- Holds a carbon tube, 8 mm in diameter, upright on a quadcopter; the tube must come out for repair.
- Datum: the tube's axis at the top of the frame's lower plate, y to the rear.
- Lower plate: M3 bolts at x ±16, y −9 and 6.
- Upper plate: its underside is 40 mm up, its edge at y −29. It offers two holes for M2.5 screws from above, at x ±10, y −43.7. The frame's arms leave a gap 30 mm wide there.
- The tube's lower end sits 4 mm above the datum.
- A sensor at the top pushes sideways with 4 N, 477 mm up, in a hard landing.
- 12 a year, dry outdoor use.

The sensor's push makes 4 × 477 = 1,900 N mm. Bolts in a thin plate alone would let the mast rock, so the foot uses both plates. A stay, 6 mm thick, runs forward under the upper plate to two threaded inserts. Over 40 mm of height it takes 1,900/40 = 48 N. It is 28 mm wide at its end, inside the gap between the arms.

Printed PA12 makes base, socket and stay one piece. The base is 42 x 27 x 4 mm. A 3 mm rib to each side passes between the bolt heads.

The socket is 16 mm outside, drilled to 8.2 mm and 40 mm deep, five tube diameters. A 1.5 mm slit opens its rear wall over the top 23 mm, and an M3 bolt through two ears closes it on the tube. The clamp lets go for repair, and no hole weakens the carbon.

CAD program (CadQuery, mm):

```python
"""Mast foot."""

import cadquery as cq

POST_H = 40
CLEAR_M3 = 3.4
INSERT_D = 3.5
TAB_SLOT_X = 16
UPPER_SPARE_HOLES = ((31.3, 0), (24, 45))
MAST_Y = 75
MAST_D = 8
SOCKET_PLAY = 0.2
FOOT_T, FOOT_H, FOOT_D, FOOT_BOLT_Y, SLIT, EAR_W = 4, 44, 16, (-9, 6), 1.5, 10
STAY_X, STAY_Y, STAY_EAR, STAY_T = 10, UPPER_SPARE_HOLES[0][0], 8, 6  # two screws tie the foot's top to the upper plate, sideways too
STAY_AT = [(side * STAY_X, STAY_Y) for side in (1, -1)]
PINCH_Y, PINCH_Z = 8, FOOT_H - 7

bore = (MAST_D + SOCKET_PLAY) / 2

foot = (
    cq.Workplane("XY")
    .rect(2 * TAB_SLOT_X + 10, 27)
    .extrude(FOOT_T)
    .edges("|Z")
    .fillet(4)
)
post = cq.Workplane("XY").circle(FOOT_D / 2).extrude(FOOT_H)
side_ribs = (
    cq.Workplane("XZ", origin=(0, sum(FOOT_BOLT_Y) / 2, 0))
    .polyline([(-20, FOOT_T), (20, FOOT_T), (6, 24), (-6, 24)])
    .close()
    .extrude(1.5, both=True)
)
cross_ribs = (
    cq.Workplane("YZ")
    .polyline([(-13, FOOT_T), (13, FOOT_T), (6, 20), (-6, 20)])
    .close()
    .extrude(1.5, both=True)
)
stay = (
    cq.Workplane("XY", origin=(0, 0, POST_H))
    .polyline([
        (STAY_X + STAY_EAR / 2, STAY_Y - MAST_Y),
        (FOOT_D / 2 - 1, 0),
        (1 - FOOT_D / 2, 0),
        (-STAY_X - STAY_EAR / 2, STAY_Y - MAST_Y),
    ])
    .close()
    .extrude(-STAY_T)
    .pushPoints([(0, STAY_Y - MAST_Y)])
    .slot2D(2 * STAY_X + STAY_EAR, STAY_EAR)
    .extrude(-STAY_T)
    .pushPoints([(x, y - MAST_Y) for x, y in STAY_AT])
    .circle(INSERT_D / 2)
    .cutBlind(-STAY_T)
)
ears = cq.Workplane("XY").box(EAR_W, 12, 11).translate((0, PINCH_Y - 1.5, PINCH_Z))
foot = foot.union(post).union(side_ribs).union(cross_ribs).union(stay).union(ears)

foot = foot.cut(cq.Workplane("XY", origin=(0, 0, FOOT_T)).circle(bore).extrude(FOOT_H))
foot = foot.cut(
    cq.Workplane(obj=cq.Solid.makeCone(bore, bore + 0.6, 0.6, pnt=cq.Vector(0, 0, FOOT_H - 0.6)))
)
foot = foot.cut(
    cq.Workplane("XY", origin=(0, 0, FOOT_H - 23)).box(SLIT, FOOT_D, 23, centered=(True, False, False))
)
foot = foot.cut(
    cq.Workplane("YZ", origin=(0, PINCH_Y, PINCH_Z)).circle(CLEAR_M3 / 2).extrude(FOOT_D / 2, both=True)
)
for side in (1, -1):
    foot = foot.cut(
        cq.Workplane("YZ", origin=(side * EAR_W / 2, PINCH_Y, PINCH_Z))
        .circle(3.5)
        .extrude(side * FOOT_D / 2)
    )
foot = foot.cut(
    cq.Workplane("XY")
    .pushPoints([(x, y) for x in (-TAB_SLOT_X, TAB_SLOT_X) for y in FOOT_BOLT_Y])
    .circle(CLEAR_M3 / 2)
    .extrude(FOOT_T)
)

result = foot
```
